The user sets a stove's fire by turning a disc on the ash door, which covers or frees the air ports behind it.

Interfaces, about the disc's axis:
- The door has a flat seat, 88 mm across and sunk 2 mm.
- Four ports pass through the seat. Each spans 40° between radii of 14 and 35 mm, at 90° pitch.
- An M6 screw on the axis turns with the disc. A spring behind the door pulls on it with about 23 N, which presses the faces together.

Requirements:
- Open fully, at least 12 cm² of air; shut, no port left uncovered.
- From open to shut within 50° of turn.
- It stays where it is set, and can be turned with a glove.
- Warm, dusty air; the door gets too hot to touch.
- 2,000 a year.

To open fully, the disc repeats the door's four ports: 14 cm² after rounding their corners. The solid parts between them span 50°, so a turn of 45° covers each port with 5° to spare on both sides.

It is grey iron, sand cast, with the back turned flat. The flat back seals against the seat, and iron stays flat in the heat. At a friction of about 0.2, the spring's 23 N acting near 25 mm radius holds the setting with roughly 0.1 N·m, easy to overcome by hand.

The disc is 80 mm across, so it turns freely in the 88 mm seat and covers 5 mm beyond the ports. It is 5 mm thick. Four radial ribs between the ports rise to 10 mm and give a gloved hand something to push. An 18 mm hub, 11 mm high, holds the M6 thread. Sides slope by 3°, port walls by 1.5°, and roots are rounded by 2 mm, for the mould.

The model, in CadQuery:

```python
"""Rosette."""

from math import asin, cos, degrees, radians, sin, tan
import cadquery as cq

DRAFT = 1.5
ROOT_R = 2
ROSETTE_D = 80
ROSETTE_T = 5
HUB_H = 11
PORTS, PORT_R, PORT_ANGLE, PORT_TURN, RIB_AT = 4, (14, 35), 40, 55, 25
PORT_CORNER_R = 3.5


def polar(r, angle, centre=(0, 0)):
    return (centre[0] + r * cos(radians(angle)), centre[1] + r * sin(radians(angle)))


def port_outline(z, grow=0):
    """The rounded outline of a port at height z, grown all round."""
    half = PORT_ANGLE / 2
    r_in, r_out = PORT_R[0] + PORT_CORNER_R, PORT_R[1] - PORT_CORNER_R
    a_in = half - degrees(asin(PORT_CORNER_R / r_in))
    a_out = half - degrees(asin(PORT_CORNER_R / r_out))

    def corner(centre, start, end):
        return [polar(PORT_CORNER_R + grow, a, centre) for a in (start, (start + end) / 2, end)]

    a = corner(polar(r_in, -a_in), 180 - a_in, 270 - half)
    b = corner(polar(r_out, -a_out), 270 - half, 360 - a_out)
    c = corner(polar(r_out, a_out), a_out, 90 + half)
    d = corner(polar(r_in, a_in), 90 + half, 180 + a_in)
    return (
        cq.Workplane("XY", origin=(0, 0, z))
        .moveTo(*a[0])
        .threePointArc(a[1], a[2])
        .lineTo(*b[0])
        .threePointArc(b[1], b[2])
        .threePointArc((PORT_R[1] + grow, 0), c[0])
        .threePointArc(c[1], c[2])
        .lineTo(*d[0])
        .threePointArc(d[1], d[2])
        .threePointArc((PORT_R[0] - grow, 0), a[0])
        .close()
        .val()
    )


def air_port(z0, z1):
    grow = (z1 - z0) * tan(radians(DRAFT))
    return cq.Workplane(obj=cq.Solid.makeLoft([port_outline(z0), port_outline(z1, grow)], True))


def rosette_casting():
    rosette = cq.Workplane("XY").circle(ROSETTE_D / 2).extrude(ROSETTE_T, taper=3)
    rosette = rosette.union(cq.Workplane("XY").circle(18 / 2).extrude(HUB_H, taper=3))

    rib_outline = cq.Sketch().rect(21, 5).vertices().fillet(2).reset()
    rib = cq.Workplane("XY").placeSketch(rib_outline).extrude(HUB_H - 1, taper=3).translate((RIB_AT, 0, 0))
    for k in range(PORTS):
        rosette = rosette.union(rib.rotate((0, 0, 0), (0, 0, 1), PORT_TURN + (k + 0.5) * 360 / PORTS))

    # roots of the hub and ribs, inside the rim
    inside = ROSETTE_D / 2 - 3
    rosette = rosette.edges(
        cq.selectors.BoxSelector(
            (-inside, -inside, ROSETTE_T - 0.1), (inside, inside, ROSETTE_T + 0.1), boundingbox=True
        )
    ).fillet(ROOT_R)

    port = air_port(0, ROSETTE_T + ROOT_R)
    for k in range(PORTS):
        rosette = rosette.cut(port.rotate((0, 0, 0), (0, 0, 1), PORT_TURN + k * 360 / PORTS))
    return rosette


result = rosette_casting().faces(">Z").workplane(origin=(0, 0, 0)).hole(6)  # M6
```
